- Carries one end of the cross shaft on which a sweeper's roller unit is lifted, and keeps the lifting arm clear of the wall.
- Datum: the outer face of the side wall, which is 8 thick steel with a hole of 48.2.
- Shaft: 40 diameter, zinc-plated steel, running through.
- Lifting arm: a flat plate screwed to the shaft's end, its inner face 19 outside the datum.
- Load: about 2,000 N across the shaft, at 2° a second over 11.5°.
- It sits beside the brushes, in fine dust, and nobody will grease it.
- 120 a year.

Dust and no grease rule out a bare steel bearing. Acetal runs dry on a smooth plated shaft, and the movement is slow and short. It is turned from rod.

A flange of 58 mm fills the gap between wall and arm. It is 18.4 mm thick in a gap of 19, so the arm has 0.6 mm of play and rubs on plastic, not on steel. Wall and arm also hold the bush in place, so it needs no screw or press fit.

The 48 mm body reaches 20 mm inward, through the wall and 12 mm past it. With the flange, the shaft is carried over 38.4 mm: 2,000 / (40 × 38.4) = 1.3 MPa. The wall's own 8 mm would give over 6 MPa, and more at the edges as the shaft bends. The bore is 40.2 mm, chamfered at both ends.

The model, in CadQuery:

```python
"""Rocker bush."""

import cadquery as cq

WALL_X, WALL_T = 430, 8  # side walls of the brush tunnel
WALL_OUT = WALL_X + WALL_T
ROCKER_X = 457
ROCKER_SHAFT_D = 40

r, collar = ROCKER_SHAFT_D / 2 + 0.1, ROCKER_X - WALL_OUT - 0.6

result = (
    cq.Workplane("XZ")
    .polyline([
        (r + 0.5, -20), (23, -20), (24, -19), (24, 0), (29, 0),
        (29, collar - 0.5), (28.5, collar), (r + 0.5, collar), (r, collar - 0.5), (r, -19.5),
    ])
    .close()
    .revolve(360, (0, 0, 0), (0, 1, 0))
)
```
